Operators see and touch the edge of a load port's table. This part closes its two sides and its front. Heights are measured down from the deck's top.

- Deck: 3 mm aluminium sheet, 469 mm wide. Its edge starts at two posts and ends 463.5 mm before them in a nose bowed to R898.5, with corners of R6.5. The part follows this edge, flush with the deck's top. An opening in the deck, 244 mm wide, leaves a strip 185 mm deep behind the nose.
- Deck's supports: 316 mm apart, ending short of the nose. An operator leans on the front edge between them with 300 N, and the part must stiffen that edge.
- Bottom sheet: its underside is 100.5 mm down, and its edge must not show.
- Cover below the table: its top is 104.5 mm down and must come off forwards.
- Neighbouring ports stand at 505 mm pitch.
- No screw may show from the side.
- Clean room, wiped with alcohol. Yearly need: 400.

One strip of 1.52 mm 5052 goes round all three sides, so there is no joint at the corners to wipe round. It is laser-cut, bent by 76° at the two corners, and then its nose is rolled to R900. About 14 mm stays flat between each bend and the arc, which keeps the rolling off the bends.

The strip is 103 mm high. It hangs 2.5 mm below the bottom sheet and hides its edge, and ends 1.5 mm above the lower cover, which can still be drawn forward.

Standing upright, this thin sheet makes a stiff rim: 1.52 x 103³/12 = 138,000 mm⁴, against some 430 mm⁴ for a flat strip of deck 185 mm deep. Welds to the deck, stitched on the inside, join the two and need no screws in the sides. They are powder-coated together.

Outside it measures 472 mm, which leaves 33 mm to the next port. Its rear edges stop 0.3 mm before the posts.

CAD program (build123d, mm):

```python
"""Table skirt.

x runs forward from a line 210 before the posts, z up from 36 below the deck's top. TABLE_Z and BASE_Z are heights over the foot of the posts.
"""

import math
from build123d import *

SHEET = 1.52
FACIAL_DATUM = 166  # SEMI E62: docked wafers' axis to the port door
DOCK_TRAVEL = 70
WIDTH = 472  # for ports at 505
POST_FRONT = 43
DOOR_X = 17
WAFER_X = DOOR_X + FACIAL_DATUM + DOCK_TRAVEL
TABLE_Z = (762, 865)
TABLE_NOSE = 255
TABLE_BOW = 900
TABLE_CORNER = 8
BASE_Z = 829
SKIRT_ROOT = POST_FRONT + 0.3 - WAFER_X


def table_plan(inset):
    """The table's outline, its sides and nose moved in by inset. The rear stays, so that the skirt is open there."""
    straight = 20  # across the table, from the end of the rolled nose to the outside of the side; the bend takes part of it
    half, bow, turn = WIDTH / 2 - inset, TABLE_BOW - inset, math.asin((WIDTH / 2 - straight) / TABLE_BOW)
    x, y = TABLE_NOSE - TABLE_BOW + bow * math.cos(turn), bow * math.sin(turn)
    corner_x = x - (half - y) * math.tan(turn)
    with BuildSketch() as plan:
        with BuildLine():
            Polyline((x, y), (corner_x, half), (SKIRT_ROOT, half), (SKIRT_ROOT, -half), (corner_x, -half), (x, -y))
            ThreePointArc((x, -y), (TABLE_NOSE - inset, 0), (x, y))
        make_face()
        fillet(plan.vertices().group_by(Axis.X)[1], TABLE_CORNER - inset)
    return plan.sketch


outside, inside = table_plan(0), table_plan(SHEET)
with BuildPart() as skirt:
    with BuildSketch(Plane.XY.offset(TABLE_Z[0] - BASE_Z)):
        add(outside)
        add(inside, mode=Mode.SUBTRACT)
    extrude(amount=TABLE_Z[1] - TABLE_Z[0])

result = skirt.part
```
